In a drone's rotor this fitting joins one blade to the hub and fixes the blade's pitch. From the rotor's axis, the hub's 12 mm bore opens at 40 mm with a 0.5 mm chamfer, is 21.5 mm deep, and is crossed at 30 mm by a 4 mm dowel parallel to the axis. The hub's arm is 16 mm wide at the mouth. The blade ends in a flat tang, 24 mm wide and 6 mm thick, that starts at 67 mm and has a 5.1 mm bushed hole at 78 mm; its end is rounded to about 12 mm round that hole, and the blade must be free to swing about that hole in the plane of rotation. At 3,900 rpm it pulls outward with 1.5 kN and lifts with 39 N at about 250 mm. Lift varies with every turn in forward flight. 600 a year.

Pitch must repeat from blade to blade, and the root must survive fatigue. I turn the body from 6061 bar, then mill the fork and make both cross holes in one set-up, since their angle to each other is the pitch.

The shank is 11.97 mm in diameter and 20 mm long, a close fit in the hub. At the hub's mouth the lift bends it with 39 x 210 = 8.2 N m, or about 49 MPa. The 4 mm dowel hole is the weaker place, so it sits 10 mm inside the hub, where the bore has taken up part of the bending. It remains the spot to test for fatigue. The shank meets its collar at the hub's mouth, where the bending is greatest, and a sharp corner there can more than double the 49 MPa. So the corner has a 0.5 mm radius, about the most that the chamfer of the hub's bore clears. It holds the factor to about 2, or near 100 MPa at the surface from bending. The blade's steady pull adds 1,500 / 113 = 13 MPa, which the corner raises to near 30. That makes near 130 MPa in all, so the fatigue test must cover this corner too, with the pull applied.

Outside, the body grows to 20 mm. A 6.1 mm slot, open at both sides, takes the 6 mm tang and lets it swing. Flats 13 mm apart leave cheeks of 3.45 mm, on which the M5 bolt bears with 1,500 / (2 x 5 x 3.45) = 43 MPa.

The part in build123d (millimetres):

```python
"""Blade grip."""

from functools import cache
from build123d import *

LEAD_IN = 0.5
HUB_H = 20
HUB_ARM_W = 16
PITCH_PIN = (4, HUB_H)
GRIP_D, GRIP_L, GRIP_SHANK_D, GRIP_SHANK_L, GRIP_PIN, GRIP_PLAY = 20, 50, 12, 20, 10, 0.03
GRIP_FORK, GRIP_FLATS, GRIP_SLOT, GRIP_BOLT = 25, 13, 6.1, 38
GRIP_FILLET = 0.5  # between shank and collar; the chamfer of the hub's bore clears it
BLADE_HOLE = 5.1


def turned(outline):
    """A closed outline of (radius, z), ready to revolve about z."""
    with BuildSketch(Plane.XZ, mode=Mode.PRIVATE) as half:
        Polygon(*outline, align=None)
    return half.sketch


GRIP_OUTLINE = [(GRIP_SHANK_D / 2 - GRIP_PLAY / 2 - LEAD_IN, -GRIP_SHANK_L), (GRIP_SHANK_D / 2 - GRIP_PLAY / 2, LEAD_IN - GRIP_SHANK_L), (GRIP_SHANK_D / 2 - GRIP_PLAY / 2, 0),
                (HUB_ARM_W / 2 - 0.5, 0), (HUB_ARM_W / 2 - 0.5, 8), (GRIP_D / 2, 12), (GRIP_D / 2, GRIP_L - 2), (GRIP_D / 2 - 2, GRIP_L)]


@cache
def make_grip():
    """A blade's root fitting, along x: a fitted dowel through its shank holds it in the hub and sets the pitch.
    x = 0 is the hub's mouth, 40 mm from the rotor's axis; x runs outward, and z is parallel to that axis."""
    with BuildPart() as grip:
        add(revolve(turned([(0, -GRIP_SHANK_L), *GRIP_OUTLINE, (0, GRIP_L)]), Axis.Z, mode=Mode.PRIVATE).rotate(Axis.Y, 90))
        fillet([e for e in grip.edges().filter_by(GeomType.CIRCLE) if abs(e.center().X) < 0.01 and e.radius < GRIP_SHANK_D / 2], GRIP_FILLET)
        with Locations((GRIP_L - GRIP_FORK / 2, 0, 0)):
            Box(GRIP_FORK, GRIP_D, GRIP_SLOT, mode=Mode.SUBTRACT)
            with Locations((0, 0, GRIP_FLATS / 2 + 2), (0, 0, -GRIP_FLATS / 2 - 2)):
                Box(GRIP_FORK, GRIP_D, 4, mode=Mode.SUBTRACT)
        for x, d in ((-GRIP_PIN, PITCH_PIN[0]), (GRIP_BOLT, BLADE_HOLE)):
            with Locations((x, 0, 0)):
                Cylinder(d / 2, GRIP_D, mode=Mode.SUBTRACT)
    return grip.part


result = make_grip()
```
